Each finger of a gripper has two flat side members, 16.4 mm apart; design one that fits either side. Origin at the finger's pivot, x toward the tip, z away from the opposite finger, drawn shut.

- Pivot: a 6 mm dowel that must turn with the member.
- Drive: a pin with flats 7 mm apart runs along x at z = -25, from x = -9.1 (shut) to +9.1 (open), and swings the finger by 40°. It pushes with 1.0 kN on each member, and with 2.0 kN when one finger alone is blocked.
- Jaw: M4 threads at (95, -11) and (105, -18), a shoulder at x = 112.2, and the pad's back at z = -28, which rises behind x = 104 to z = -17 at x = 88.
- A spacer with an M4 thread at (38, 25).

The tip, at x = 150, presses with up to 190 N per member, or 380 N when its finger alone is blocked. Nothing may pass z = -36, where the other finger begins, or x = -22, where the palm stands. Used outdoors on rough objects. 400 a year.

The member is a bell crank: a short fork at the pin, a long arm to the jaw. The pin's distance from the pivot changes as it runs straight, so an open slot takes it, 7.2 mm wide for the 7 mm flats. The slot is set 20° back, half the swing, so that it leans equally at both ends.

The prongs are the critical spot. With one finger blocked at the end of travel the push is 2,130 N, 7.6 mm from the slot's root. On a prong 8.4 mm wide and 5 mm thick that gives about 275 MPa. I choose 7075-T6, which yields near 500 MPa and leaves a factor of about 1.8; when both fingers share the push, it is above three. The arm, about 19 mm deep at its 5 mm holes, sees some 120 MPa with one finger blocked.

It is milled from 5 mm plate, which also gives the 5.98 mm pivot hole its press fit on the dowel. The arm bends outward past the spacer, then in to the jaw, so large objects fit between the fingers. A slot and four holes lighten it. Black anodising resists scuffing.

The model, in CadQuery:

```python
"""Finger plate. Drawn shut about its pivot, z pointing away from the other finger."""

from math import atan2, cos, degrees, hypot, radians, sin
import cadquery as cq

CLEARANCE = {2: 2.4, 2.9: 3.4, 3: 3.4, 4: 4.5, 5: 5.5, 6: 6.6, 8: 9, 10: 11}
PRESS = 0.02

PALM_W = 16
FINGER_PIVOT = (229, 36)
FINGER_T = 5
FINGER_SWING = 40
NUT_PIN_Z = 11
SWIVEL_FLATS = 7
LEVER_SHUT = -FINGER_SWING / 2
FINGER_Y = PALM_W / 2 + 0.2
JAW_X = (88, 112)
JAW_H = 18
ELBOW = (38, 25)
JAW_HOLES = [(95, -11), (105, -18)]
PAD_T = 8


def outline(*corners):
    """A polygon; a corner's third number is its radius."""
    points = [c[:2] for c in corners]
    sketch = cq.Sketch().polygon(points + points[:1])
    for u, v, radius in (c for c in corners if len(c) > 2):
        sketch = sketch.reset().vertices(cq.selectors.NearestToPointSelector((u, v, 0))).fillet(radius)
    return sketch.reset()


def turn(u, v, angle):
    a = radians(angle)
    return u * cos(a) - v * sin(a), u * sin(a) + v * cos(a)


inner, lever, gap = PAD_T - FINGER_PIVOT[1], FINGER_PIVOT[1] - NUT_PIN_Z, SWIVEL_FLATS / 2 + 0.1
prong = [(12, -lever - 6, 4), (gap, -lever - 6, 0.5), (gap, 6 - lever, 1.5)]
fork = [(*turn(u, v, LEVER_SHUT), r) for u, v, r in [(-u, v, r) for u, v, r in prong] + prong[::-1]]
shape = outline(*fork, (17, 10, 16), (40, 16, 24), (JAW_X[1] - 8, inner, 6), (JAW_X[1], inner), (JAW_X[1], inner + JAW_H), (42, 38, 30), (-3, 27, 30))

a, b = (9, 16), (23, 22)
plate = (
    cq.Workplane("XZ", origin=(0, FINGER_Y, 0))
    .placeSketch(shape)
    .extrude(-FINGER_T)
    .pushPoints([(0, 0)])
    .hole(6 - PRESS)
    .pushPoints([((a[0] + b[0]) / 2, (a[1] + b[1]) / 2)])
    .slot2D(hypot(b[0] - a[0], b[1] - a[1]) + 5, 5, degrees(atan2(b[1] - a[1], b[0] - a[0])))
    .cutThruAll()
    .pushPoints([(53 + 10 * k, 18 - 6.8 * k) for k in range(4)])
    .hole(5)
    .pushPoints(JAW_HOLES + [ELBOW])
    .hole(CLEARANCE[4])
)

result = plate
```
